A controller board, 184 x 110 mm, has to be mounted in a bought plastic enclosure whose moulded bosses don't match it. The bosses take M4 screws on a 186 x 150 mm rectangle, and their tops are 11 mm above the enclosure's back. From the centre of that rectangle, the board's six M3 holes lie at x = -86, 0 and 86 and at y = -34 and 49, and its underside needs 10 mm of free height above the bosses' tops. The enclosure is 233 x 283 mm inside. The machine it rides on starts and stops gently, at 0.5 m/s², and 25 are built a year.

The job is to turn four fixing points into six others, and a flat plate does that with no folds. It is laser cut from 2 mm 5052, so both hole patterns come from one cut and need no jig.

The outline is 204 x 170 mm, which puts its edges 9 to 10 mm from the boss screws' centres and stays well clear of the enclosure's walls. The corners are rounded to 5 mm.

Four 4.5 mm holes take the M4 screws with play for the moulded bosses. The six board holes are 4.2 mm, to take pressed-in standoffs 10 mm long. They leave 8 mm under the board above the plate's face. Since the standoffs are fixed in the plate, the board can be screwed down from the front with the plate already in the box.

The model, in build123d:

```python
"""Board plate."""

from build123d import *

CLEAR = {3: 3.4, 4: 4.5, 5: 5.5, 6: 6.6, 8: 9}  # clearance holes
CHASSIS = (204, 170, 2)
CHASSIS_SCREWS = (186, 150)
BOARD_HOLES = [(x, y) for y in (-34, 49) for x in (-86, 0, 86)]


def corners(wide, high):
    return [(sx * wide / 2, sy * high / 2) for sy in (-1, 1) for sx in (-1, 1)]


with BuildPart() as plate:
    with BuildSketch():
        RectangleRounded(*CHASSIS[:2], 5)
        with Locations(corners(*CHASSIS_SCREWS)):
            Circle(CLEAR[4] / 2, mode=Mode.SUBTRACT)
        with Locations(BOARD_HOLES):
            Circle(4.2 / 2, mode=Mode.SUBTRACT)
    extrude(amount=CHASSIS[2])

result = plate.part
```
